Design the axle of a robot's overhung drive wheel, which runs on an overhead wire at 220 rpm. Measured along the axis from the wheel's middle, the hub (20 mm bore, with a keyway for a 6 × 6 × 32 key) reaches from −20 to 38, a loose sleeve from 38 to 47, a 3904 bearing from 47 to 60 and a 6904 from 73 to 82, both of 20 mm bore; an earthing ring between them brushes on 24 mm, from 63.5 to 69.5. At the rear a reducer's tang, 5.94 mm wide, reaches in from 90 to 83.5 and brings up to 20 N m, while an M6 screw through the hub's front cap pulls the hub rearward. The wheel carries up to 1,280 N at 0, outdoors, and 120 axles are needed a year.

The wheel hangs 53.5 mm in front of the first bearing's middle, so bending there decides: 1,280 N × 53.5 mm on a 20 mm shaft gives 87 MPa, reversed at every turn. I take 42CrMo4, turned and then milled, and blackened. The earthing ring's 24 mm track and the front part inside the hub are then polished bare: the current from the wire passes through both, and the oiled black layer would hinder it.

Between the bearings the shaft grows to 24 mm. That one collar is the earthing ring's track and the shoulder for both inner rings; the front screw draws hub, sleeve and front ring against it. The bearing seats are 0.006 mm over 20 for a light press. The front part is 0.03 mm under, so that bearing, sleeve and hub slide over it.

The keyseat is 3.5 mm deep from −12 to 20. The M6 thread in the front end runs in behind it, and 3.5 mm of steel stays between them. A slot 6 mm wide and 7 deep takes the tang at the rear.

The model, in CadQuery:

```python
"""Axle."""

import cadquery as cq


def middle(span):
    return (span[0] + span[1]) / 2


def size(span):
    return span[1] - span[0]


GRIP = 0.006  # on a shaft where a bearing is pressed on: k5
METRIC = {3: (0.5, 3.4, 5.5, 6.5), 4: (0.7, 4.5, 7, 8), 5: (0.8, 5.5, 8.5, 10), 6: (1, 6.6, 10, 11)}
B3904 = (20, 37, 13)
EARTH_RING = (24, 37.05, 6)
AXLE_D, AXLE_Y, AXLE_BEARING_Y, AXLE_SLOT = 20, (-18, 90), (47, 73), (6, 7)
KEY, KEY_Y, KEY_SEAT = 6, (-12, 20), 3.5  # DIN 6885 A 6 x 6 x 32


def tap(body, face, m, depth):
    """A blind thread, drilled three pitches deeper."""
    pitch = METRIC[m][0]
    return (
        body.faces(face).workplane(origin=(0, 0, 0)).hole(m - pitch, depth + 3 * pitch)
        .faces(face).workplane(origin=(0, 0, 0)).hole(m, depth)
    )


def axle_blank():
    (front, rear), (first, second) = AXLE_Y, AXLE_BEARING_Y
    free, tight = (AXLE_D - 0.03) / 2, (AXLE_D + GRIP) / 2
    collar = EARTH_RING[0] / 2
    return (
        cq.Workplane("XZ")
        .polyline([
            (0, front),
            (free - 1, front),
            (free, front + 1),
            (free, first - 1),
            (tight, first),
            (tight, first + B3904[2]),
            (collar, first + B3904[2]),
            (collar, second - 0.3),
            (collar - 0.3, second),
            (tight, second),
            (tight, rear - 1),
            (tight - 1, rear),
            (0, rear),
        ])
        .close()
        .revolve(360, (0, 0, 0), (0, 1, 0))
    )


def make_axle():
    seat = AXLE_D / 2 - KEY_SEAT
    keyway = (
        cq.Workplane("YZ", origin=(seat, 0, middle(KEY_Y)))
        .slot2D(size(KEY_Y), KEY, 90)
        .extrude(AXLE_D - seat)
    )
    slot = (
        cq.Workplane("XY", origin=(0, 0, AXLE_Y[1] - AXLE_SLOT[1]))
        .rect(AXLE_SLOT[0], 2 * AXLE_D)
        .extrude(AXLE_SLOT[1])
    )
    return tap(axle_blank().cut(keyway).cut(slot), "<Z", 6, 14)


result = make_axle()
```
